This is the removable front cover of a small research vehicle. Heights are from the floor, widths from the middle. The frame's front face has M5 threads 222 mm out at 350 high, with 5 mm spacers on them; other screw heads stand 4.3 mm proud of that face. Two bars with their underside at 484 have M5 threads 372 mm out and 79 mm behind the face, reached from below. The side panels taper in at 18 degrees, to about 366 mm at the face. The cover carries a nameplate of 366 × 82 mm and, 255 mm to the left, an emergency button for a 22 mm hole, which people will slap. Outdoors; five a year.

One laser-cut blank, folded on the brake, does this without tooling. I use 1.5 mm DC01 steel: at equal thickness it is three times as stiff as aluminium, which helps when someone hits the button on an unsupported area. It is powder-coated.

The front stands upright on the spacers, so its back clears the screw heads by 0.7 mm. At 395 mm it leans back by 19 degrees. The slope is 94 mm long, enough for the nameplate, and turns the button up toward the hand.

A top flange runs back under the bars. Its holes are 6.6 mm for M5, to absorb the errors of a welded frame; the front holes are 5.5. The edges follow the side panels, 359 mm out at the front and 368 at the top of the slope, and small folded facets close the upper corners.

The model, in build123d:

```python
"""Nose cover. x is forward, with the frame's front face at x = 795; y is to the left of the middle, z up from the floor."""

import math
from functools import cache
from build123d import *

UP = (0, 0, 1)
AFT = (-1, 0, 0)
LEFT = (0, 1, 0)
RIGHT = (0, -1, 0)
SIDES = (-1, 1)  # right, left
CLEAR = {2.5: 2.9, 3: 3.4, 4: 4.5, 5: 5.5, 6: 6.6, 8: 9, 10: 10.5}  # ISO 273 clearance holes
TUBE = 30
EDGE_BAR = (20, 5)
BEAM_L = 724
POST_XS = (750, -775)
FACE_TUBE_Z = 350
SKIN = 1.5
SHOULDER_Z = 484
PANEL_HOLE = 6.6
EDGE_SCREW_Y = (BEAM_L + EDGE_BAR[0]) / 2
NOSE_TOP_SCREW = 716
CHEEK_ANGLE = 18
NOSE_X = POST_XS[0] + 1.5 * TUBE  # front of the tubes that carry the nose
NOSE_GAP = 5
NOSE_CREASE_Z = 395
NOSE_SLOPE = 19
NOSE_SCREW_Y = 222
STOP_Y, STOP_UP = 255, 40  # the red button, across the nose and up its slope
BASED = (Align.CENTER, Align.CENTER, Align.MIN)
CUT = Mode.SUBTRACT


def spot(at, along=UP, across=None):
    """A place whose z points along, and whose x across."""
    return Location(Plane(origin=at, z_dir=along, x_dir=across))


def outline(*corners):
    """A flat face through (x, y) or (x, y, corner radius)."""
    face = Face(Wire.make_polygon([c[:2] for c in corners]))
    for corner in corners:
        if len(corner) > 2:
            face = face.fillet_2d(corner[2], [face.vertices().sort_by_distance(corner[:2])[0]])
    return face


def both_sides(*half):
    """Corners of an outline that is symmetric about x = 0."""
    return [*half, *[(-c[0], *c[1:]) for c in reversed(half)]]


def slab(plane, face, height, mode=Mode.ADD):
    extrude(plane * face, height, dir=plane.z_dir, mode=mode)


def pegs(starts, along, d, length, mode=Mode.ADD):
    with Locations(*[spot(at, along) for at in starts]):
        Cylinder(d / 2, length, align=BASED, mode=mode)


def bores(mouths, along, d, depth):
    pegs(mouths, along, d, depth, CUT)


def pierce(plane, points, d, t):
    """Holes through a wall that lies on plane."""
    bores([plane.from_local_coords((x, y, 0)) for x, y in points], plane.z_dir, d, t)


def setback(angle, t, r=None):
    """From the sharp outer corner to where the bend begins."""
    return ((r or t) + t) * math.tan(math.radians(abs(angle) / 2))


def fold(plane, a, b, angle, t, r=None):
    """Bends a wall of thickness t along its edge a to b, toward the plane's normal (the wall lies to the right of a to b).
    Gives the plane of the flange beyond the bend: x along a to b, y away from the bend."""
    r = r or t
    start, end = plane.from_local_coords((*a, 0)), plane.from_local_coords((*b, 0))
    way, normal = (end - start).normalized(), plane.z_dir
    axis = Axis(start + normal * (t + r if angle > 0 else -r), way if angle > 0 else -way)
    revolve(Face(Wire.make_polygon([start, end, end + normal * t, start + normal * t])), axis, abs(angle))
    return Plane(origin=axis.position + (start - axis.position).rotate(Axis((0, 0, 0), axis.direction), abs(angle)),
                 x_dir=way, z_dir=normal.rotate(Axis((0, 0, 0), way), angle))


NOSE_FACE = Plane(origin=(NOSE_X + NOSE_GAP + SKIN, 0, 0), x_dir=RIGHT, z_dir=AFT)  # x across, y up, z inward
NOSE_TURN = math.radians(NOSE_SLOPE)
SLOPE_L = (SHOULDER_Z - NOSE_CREASE_Z) / math.cos(NOSE_TURN)
SLOPE = Plane(origin=(NOSE_FACE.origin.X, 0, NOSE_CREASE_Z), x_dir=LEFT, z_dir=(math.cos(NOSE_TURN), 0, math.sin(NOSE_TURN)))  # outside of the slope


@cache
def make_nose_cover():
    low, high = setback(NOSE_SLOPE, SKIN), setback(90 - NOSE_SLOPE, SKIN)
    crease, length = NOSE_CREASE_Z - low, SLOPE_L - low - high
    wide, wider, widest = 359, 368, 382  # it follows the tapered side panels
    with BuildPart() as nose:
        slab(NOSE_FACE, outline(*both_sides((278, 214, 20), (wide, 292, 30), (wide, crease))), SKIN)
        pierce(NOSE_FACE, [(s * NOSE_SCREW_Y, FACE_TUBE_Z) for s in SIDES], CLEAR[5], SKIN)
        slope = fold(NOSE_FACE, (-wide, crease), (wide, crease), NOSE_SLOPE, SKIN).shift_origin(SLOPE.from_local_coords((0, low, 0)))
        slab(slope, outline(*both_sides((wide, 0), (wider, length))), SKIN)
        pierce(slope, [(-STOP_Y, STOP_UP - low)], 22.3, SKIN)
        for s in SIDES:  # facets that close the corners ahead of the side panels
            ends = [(s * (wide + (wider - wide) * y / length), y) for y in (4, length - 4)][::-s]
            span = math.dist(*ends)
            slab(fold(slope, *ends, 91 - CHEEK_ANGLE, SKIN), outline(*[(x if s > 0 else span - x, y) for x, y in ((0, 0), (span, 0), (span, 6), (0.6 * span, 11), (-10, 29))]), SKIN)
        top = fold(slope, (-wider, length), (wider, length), 90 - NOSE_SLOPE, SKIN)
        reach = top.origin.X - NOSE_TOP_SCREW
        slab(top, outline(*[(x + wider, *rest) for x, *rest in both_sides((wider, 0), (widest, reach - 8), (widest, reach + 9, 4))]), SKIN)
        pierce(top, [(wider + s * EDGE_SCREW_Y, reach) for s in SIDES], PANEL_HOLE, SKIN)
    return nose.part


result = make_nose_cover()
```
